Two of these rods join a valve's air pistons to the crosspiece they lift; that makes 120 a year. Datum: top of the crosspiece's web, valve open.

The web is 10 mm thick with a 16 mm hole, and a 28 mm pocket below. A lined thrust washer, 1.5 mm thick, lies on each face: bore 16 mm above, 14 mm below. Cams push the crosspiece sideways, so it must be free to slide 1 mm any way without bending the rod. Up and down it may have only 0.05 mm of play, or it rocks.

The piston's underside is 115.5 mm up. It is 12 mm thick, with an M12 x 1 thread through it. Between them the rod slides in a 20 mm bronze guide. After the 82 mm stroke the guide's wiper is 7.75 mm above the web, and must meet only round rod.

Air pulls with up to 2.25 kN, half a million times. A position magnet sits 16.6 mm from one rod's axis.

A rod fixed rigidly to the crosspiece would carry the cams' side push into its guide. So its lower end is a 13.95 mm spigot that floats in the 16 mm hole, 1 mm each way.

The spigot is 13.05 mm long: 10 of web, two washers of 1.5 and 0.05 of play. That is already all the play allowed, and web and washers vary too. So each spigot is left long, then faced to 0.025 to 0.05 mm more than its own web and two washers measure together. The model still has the spigot at 13.05 mm, without the extra length for facing. An M8 thread in its end takes a screw and washer that close the stack. Its root has a radius of 0.8 mm against fatigue, which fits inside the upper washer's 16 mm bore.

The rod is turned from 304, which resists rust and hardly draws the magnet's field. The shank is ground to 19.95 mm for the guide and seal, and is 113.95 mm long. Spanner flats end 6.05 mm above the web, 1.7 mm short of the wiper. At full diameter their upper ends would be sharp steps, which can cut the seal as the rod is pushed through it, spigot first. So the rod is turned down to 18.95 mm along the flats, and their edges pass through the seal's 19.2 mm opening without touching it. Above them a polished cone, 1 mm long, leads the seal onto the full 19.95 mm, and ends 0.7 mm short of the wiper.

The M12 x 1 nose screws into the piston up to a shoulder. The 10.6 mm relief behind its thread is the smallest section under the air's pull: 2250 N / 88 mm² = 26 MPa.

The part in build123d (millimetres):

```python
"""Piston rod. About its lower shoulder; the M12 x 1 nose is sealed into the piston. The washer is screwed to the spigot's end, and leaves the crosspiece free to slide."""

import math
from build123d import *

UP = (0, 0, 1)
PITCH = {3: 0.5, 4: 0.7, 5: 0.8, 6: 1, 8: 1.25, 10: 1.5, 12: 1.75}
CORE = {3: 2.5, 4: 3.3, 5: 4.2, 6: 5, 8: 6.8, 10: 8.5}
TAP_DEPTH = {3: 8, 4: 10, 5: 10, 8: 16}
POINT = 0.3  # a drill's point, in diameters
PLAY = 0.05
BREAK = 0.5
RELIEF_DEPTH, RELIEF_L = 0.7, 2  # behind a thread of pitch 1
SHOULDER_R = 0.8
LIFT = 58
CAM_RISE = 24
STROKE = LIFT + CAM_RISE
LID_T = 14
BOTTOM_Z, BOTTOM_T = -259, 8
FLOOR_Z = BOTTOM_Z + BOTTOM_T
CROSS_Z = FLOOR_Z + 2
CROSS_T = 24
ROD_D = 20
ROD_NOSE = 12
ROD_NOSE_L = 12
ROD_FLATS = 17
ROD_FLAT_H = 4.5
ROD_TAP = 19
SPIGOT_D = 14
ROD_END_PLAY = 0.05
ROD_WEB = 10
THRUST_T = 1.5
SPIGOT_L = ROD_END_PLAY + ROD_WEB + 2 * THRUST_T
ROD_Z = CROSS_Z + CROSS_T + THRUST_T + ROD_END_PLAY
PISTON_T = 12
END_GAP = 1.5
BLOCK_H = STROKE + PISTON_T + 2 * END_GAP
BLOCK_Z = -LID_T - BLOCK_H
PISTON_Z = BLOCK_Z + END_GAP
ROD_L = PISTON_Z - ROD_Z


def turned(outline):
    """A solid of revolution about z from (radius, z) corners."""
    with BuildPart() as part:
        with BuildSketch(Plane.XZ):
            with BuildLine():
                Polyline(*outline, close=True)
            make_face()
        revolve(axis=Axis.Z)
    return part.part


def sink(places, way, outline):
    """Cuts a round hole of (radius, depth) steps at each place."""
    tool = turned([(0, 0), *outline] + ([(0, outline[-1][1])] if outline[-1][0] else []))
    with Locations(*[Plane(origin=place, z_dir=way) for place in places]):
        add(tool, mode=Mode.SUBTRACT)


def hole_mouth(d, lead, angle=45):
    return [(d / 2 + lead, 0), (d / 2, lead / math.tan(math.radians(angle)))] if lead else [(d / 2, 0)]


def tapped(places, way, m, depth=None, lead=0):
    depth = depth or TAP_DEPTH[m]
    core, floor = CORE[m] / 2, depth + 2 * PITCH[m]
    sink(places, way, [*hole_mouth(m, lead), (m / 2, depth), (core, depth), (core, floor), (0, floor + POINT * CORE[m])])


def ring_groove(inner_d, outer_d, z, width, root=0):
    """Cuts a groove about z, with its middle at that height, and that radius in its inner corners."""
    with BuildSketch(Plane.XZ) as section:
        with Locations((inner_d / 2, z)):
            Rectangle((outer_d - inner_d) / 2, width, align=(Align.MIN, Align.CENTER))
        if root:
            fillet(section.vertices().group_by(Axis.X)[0], root)
    revolve(section.sketch, Axis.Z, mode=Mode.SUBTRACT)


def piston_rod_blank():
    """Spigot, spanner flats, shank and nose."""
    r, spigot, nose, top = (ROD_D - PLAY) / 2, (SPIGOT_D - PLAY) / 2, ROD_NOSE / 2, ROD_L + ROD_NOSE_L
    with BuildPart() as part:
        # Slimmer along the flats, so that their edges miss the seal; the cone above them is polished
        add(turned([(0, -SPIGOT_L), (spigot, -SPIGOT_L), (spigot, 0), (r - 1.5 * BREAK, 0), (r - BREAK, BREAK / 2),
                    (r - BREAK, ROD_FLAT_H), (r, ROD_FLAT_H + 2 * BREAK), (r, ROD_L),
                    (nose, ROD_L), (nose, top - 1), (nose - 1, top), (0, top)]))
        ring_groove(ROD_NOSE - 2 * RELIEF_DEPTH, ROD_D, ROD_L + RELIEF_L / 2, RELIEF_L)
        with BuildSketch():
            Rectangle(ROD_D, ROD_D)
            Rectangle(ROD_FLATS, ROD_D, mode=Mode.SUBTRACT)
        extrude(amount=ROD_FLAT_H, mode=Mode.SUBTRACT)
        tapped([(0, 0, -SPIGOT_L)], UP, 8, ROD_TAP)
    return part.part


with BuildPart() as part:
    add(piston_rod_blank())
    shoulder = part.edges().filter_by(GeomType.CIRCLE).filter_by_position(Axis.Z, -PLAY, PLAY)
    fillet(shoulder.sort_by(SortBy.RADIUS)[0], SHOULDER_R)

result = part.part
```
